This is the first gear behind a small brushed motor that turns the main brush of a robot vacuum cleaner.

Datum: the motor's axis, z = 0 where the flat on its shaft begins.

- Shaft: 2.3 mm, with a flat 0.5 mm deep over its last 5 mm.
- Mating gear: 50 teeth of module 0.6, 20 degrees, profile shift −0.3, in acetal. It lies 18.9 mm away and its teeth reach from z 0 to 3.6.
- Ratio: 13 to 50.
- Two screw heads, 5 mm across, sit 8 mm from the axis and reach z 1.6.
- Rated speed 7,500 rpm; torque 11 mN m in steady work and 46 mN m when the brush jams, both before gear losses.
- It runs greased in a closed box and must not slip or work loose when the motor is hot.
- 50,000 a year.

A plastic pinion pressed on a hot shaft would creep and loosen, so this one is steel. One stroke of the press gives the teeth and the D-shaped bore, and a second one after sintering sizes the bore, with no cutting.

Thirteen teeth would be undercut without a profile shift of at least (17 − 13)/17 = 0.24. The shift of +0.3 avoids that and matches the wheel's −0.3, so the centre distance stays at 18.9 mm. The tips are taken down by 0.15 mm, which leaves lands of about 0.4 mm that powder can fill. The gear is then 9.1 mm across and passes the screw heads by 1 mm.

It is 5 mm long to use the whole flat, though the wheel needs only 3.6 mm. The bore is 0.01 mm tight. As sintered it would scatter by 0.014 to 0.025 mm, and some pinions would sit loose, so it is sized to within 0.003 mm either way. The flat carries the torque, and the press fit only keeps the pinion in place. A short cone leads the shaft in. In a jam the teeth carry 46 / 3.9 = 12 N, little for steel.

The part in OpenSCAD (millimetres):

```openscad
// Roller pinion.

$fn = 96;

MODULE = 0.6;
SHIFT = 0.3;
THINNING = 0.06;
ROLLER_PINION = 13;
PINION_H = 5;
PINION_TOPPING = 0.15;  // leaves the sintered teeth a land of 0.4
SHAFT_FLAT = 0.5;       // the flat of the motors' D-cut shafts drives
PINION_PRESS = 0.01;    // the pinions go on this tight, with the shaft's tail on an anvil
ROLLER_SHAFT = 2.3;
eps = 0.01;

// Points of the arc from a through b to c.
function arc(a, b, c, n = 12) =
    let (
        u = b - a,
        v = c - a,
        centre = a + [v.y * (u * u) - u.y * (v * v), u.x * (v * v) - v.x * (u * u)] / (2 * cross(u, v)),
        p = a - centre,
        q = c - centre,
        start = atan2(p.y, p.x),
        sweep = atan2(cross(p, q), p * q)
    )
    [for (i = [0 : n]) centre + norm(p) * [cos(start + sweep * i / n), sin(start + sweep * i / n)]];

function involute(a) = tan(a) - a * PI / 180;

// Involute spur teeth, 20 degrees, with one tooth on the x axis.
module teeth(count, shift, topping = 0) {
    pitch = MODULE * count / 2;
    alpha = 20;
    base = pitch * cos(alpha);
    tip = pitch + MODULE * (1 + shift) - topping;
    root = pitch - MODULE * (1.25 - shift);
    thick = MODULE * (PI / 2 + 2 * shift * tan(alpha)) - THINNING;
    low = base - root > 0.15 ? max(base, root) : root;
    middle = (low + tip) / 2;

    function half(r) =
        (thick / (2 * pitch) + involute(alpha) - involute(acos(min(base / r, 1)))) * 180 / PI;
    function on(k, r, side) =
        let (a = 360 * k / count + side * half(r)) r * [cos(a), sin(a)];

    polygon([
        for (k = [0 : count - 1]) each concat(
            [on(k, root, -1)],
            arc(on(k, low, -1), on(k, middle, -1), on(k, tip, -1)),
            arc(on(k, tip, 1), on(k, middle, 1), on(k, low, 1)),
            [on(k, root, 1)]
        )
    ]);
}

module shaft_section(d, grow = 0) {
    intersection() {
        circle(d = d + 2 * grow);
        translate([-d, -d])
            square([d + d / 2 - SHAFT_FLAT + grow, 2 * d]);
    }
}

module lead_in(d, depth, draft) {
    translate([0, 0, -eps])
        cylinder(h = depth + eps, r1 = d / 2 + eps * tan(draft), r2 = d / 2 - depth * tan(draft));
}

difference() {
    linear_extrude(PINION_H)
        teeth(ROLLER_PINION, SHIFT, PINION_TOPPING);
    translate([0, 0, -eps])
        linear_extrude(PINION_H + 2 * eps)
            shaft_section(ROLLER_SHAFT, -PINION_PRESS / 2);
    lead_in(ROLLER_SHAFT + 0.6, 0.3, 30);  // leads the shaft in
}
```
